Please design the piece that joins a small robot's wheel to its gear motor. The motor's shaft is 3.98 mm in diameter and stands 12 mm out of the motor's face. Its outer 8 mm have a flat, 1.5 mm from the axis. The wheel is plastic, with a hexagon socket 14.2 across flats and 15 deep that begins 4.5 mm from the motor's face. An M4 screw on the axis holds the wheel on and reaches 6.5 mm into your part from its outer end. The motor can stall at 0.6 N m in either direction, many times in a bout. The wheel must come off without disturbing your part's grip on the shaft. It is used indoors, and we need four a year.

The socket asks for a hexagon, so I start from 14 mm hexagon bar in 6061 aluminium: the driving flats are drawn already and need no milling. At 15 long it fills the socket, which spreads the torque over as much plastic as there is.

A hole runs right through. The first 8 mm are 4 mm wide and take the shaft, which enters 7.5, and the rest is drilled 3.3 and tapped M4 for the wheel's screw. That screw ends 1 mm short of the shaft, so it clamps the wheel and doesn't push the shaft.

An M3 set screw, 4 mm from the inner end, presses on the shaft's flat. Its hole goes in through the middle of a hexagon flat, where there are 5 mm of thread, and the screw can sit below the surface so that the socket slides over it. The wheel then comes off by its own screw and leaves the hub in place. A small chamfer at the bore's mouth leads the shaft in.

The model, in FreeCAD:

```python
"""Hub. z = 0 is its inner end, 4.5 mm from the motor's face; +z points away from the motor."""

import math

import FreeCAD as App
import Part
from FreeCAD import Vector

SET_M = 3  # set screws
HEX_FACE = 1.02  # a hexagon's turned face, as a share of its flats
HUB_HEX, HUB_L = 14, 15  # hexagon bar
HUB_BORE = 4
HUB_SET = 4


def hexagon(flats, height, turn=0):
    """A hexagon with turned ends."""
    bar = Part.makeCylinder(0.59 * flats, height)
    rims = [e for e in bar.Edges if isinstance(e.Curve, Part.Circle)]
    bar = bar.makeChamfer((0.59 - HEX_FACE / 2) * flats, rims)
    bar.rotate(Vector(0, 0, 0), Vector(0, 0, 1), 30)  # seam over a flat, where it is cut away
    radius = flats / math.sqrt(3)
    corners = [
        Vector(radius * math.cos(math.radians(a)), radius * math.sin(math.radians(a)), 0)
        for a in range(0, 360, 60)
    ]
    profile = Part.Face(Part.makePolygon(corners + corners[:1]))
    bar = bar.common(profile.extrude(Vector(0, 0, height)))
    return bar.rotated(Vector(0, 0, 0), Vector(0, 0, 1), turn)


hub = hexagon(HUB_HEX, HUB_L)
# 4 H8 for the shaft, then M4 for the wheel's screw
hub = hub.cut(Part.makeCylinder(HUB_BORE / 2, HUB_L + 2, Vector(0, 0, -1)))
bore_rim = [
    e
    for e in hub.Edges
    if isinstance(e.Curve, Part.Circle)
    and abs(e.Curve.Radius - HUB_BORE / 2) < 1e-4
    and abs(e.CenterOfMass.z) < 1e-4
]
hub = hub.makeChamfer(0.3, bore_rim)
hub = hub.cut(Part.makeCylinder(SET_M / 2, HUB_HEX, Vector(0, 0, HUB_SET), Vector(0, 1, 0)))

result = hub
Part.show(result)
```
